All switchgear of a welding positioner is wired on the bench on one carrier, which then goes into the cabinet through a doorway 452 mm wide and 350 mm high and sits on four M6 posts, 410 × 310 mm apart and centred on that doorway. It holds two inverters (72 × 170 mm, two M4 screws 156 mm apart), a transformer (96 × 80 mm, M4 on 84 × 64), two 240 mm rails (M4, 220 apart) for devices up to 85 mm tall, a relay board (140 × 80 mm, M3 on 130 × 70) and an M4 cable clip, about 6 kg in all. Devices must be replaceable from the front, and the carrier must conduct to earth; 60 are needed a year.

The doorway sets the outline: 440 × 340 mm passes with 6 mm to spare at each side and 5 mm above and below. Galvanised sheet needs no paint, so rails and devices touch bare zinc and are earthed through it. It is laser-cut and stays flat.

At 4 mm thick it takes tapped threads, nearly six turns of M4, so no nuts are needed behind it and any device comes off from the front. There are thirteen M4 and four M3 threads, and four 6.6 mm holes for the posts.

The inverters stand side by side at the upper left, 13 mm apart, with the transformer 55 mm below them. The rails run along the upper and lower right, and the relay board lies between them, close to the devices it serves.

CAD program (FreeCAD, mm):

```python
"""Mounting plate."""

import FreeCAD as App
import Part
from FreeCAD import Vector

CHASSIS_W = 440
CHASSIS_H = 340
CHASSIS_T = 4
CHASSIS_POSTS = [(x, z) for x in (-205, 205) for z in (-155, 155)]
INVERTERS_AT, INVERTER_PITCH = [(-70, 75), (-155, 75)], 156  # rotation, tilt
SUPPLY_AT, SUPPLY_PITCH = (-140, -105), (84, 64)
RAIL_PITCH = 220
RAILS = [(95, 110), (95, -125)]
LEAD_CLIP_AT = (205, 70)  # holds the fixed end of the door's earth loop
BOARD_AT = (80, -5)
BOARD_HOLES = [(x, y) for x in (-65, 65) for y in (-35, 35)]
CLEAR = {3: 3.4, 4: 4.5, 5: 5.5, 6: 6.6, 8: 9, 10: 11, 12: 13.5, 14: 15.5, 16: 17.5}


def grid(across, along):
    return [(x * across / 2, y * along / 2) for x in (-1, 1) for y in (-1, 1)]


def shifted(points, by):
    return [(x + by[0], y + by[1]) for x, y in points]


INVERTER_SCREWS = [(x, y + k * INVERTER_PITCH / 2) for x, y in INVERTERS_AT for k in (-1, 1)]
SUPPLY_SCREWS = shifted(grid(*SUPPLY_PITCH), SUPPLY_AT)
RAIL_SCREWS = [(x + k * RAIL_PITCH / 2, y) for x, y in RAILS for k in (-1, 1)]
CHASSIS_HOLES = [(INVERTER_SCREWS + SUPPLY_SCREWS + RAIL_SCREWS + [LEAD_CLIP_AT], 4, "tap"), (shifted(BOARD_HOLES, BOARD_AT), 3, "tap")]

plate = Part.makeBox(CHASSIS_W, CHASSIS_H, CHASSIS_T, Vector(-CHASSIS_W / 2, -CHASSIS_H / 2, 0))
plate = plate.makeFillet(6, [e for e in plate.Edges if e.BoundBox.ZLength > CHASSIS_T / 2])
holes = []
for points, d, _ in CHASSIS_HOLES + [(CHASSIS_POSTS, CLEAR[6], "cut")]:
    for x, y in points:
        holes.append(Part.makeCylinder(d / 2, CHASSIS_T + 2, Vector(x, y, -1)))

result = plate.cut(holes)
Part.show(result)
```
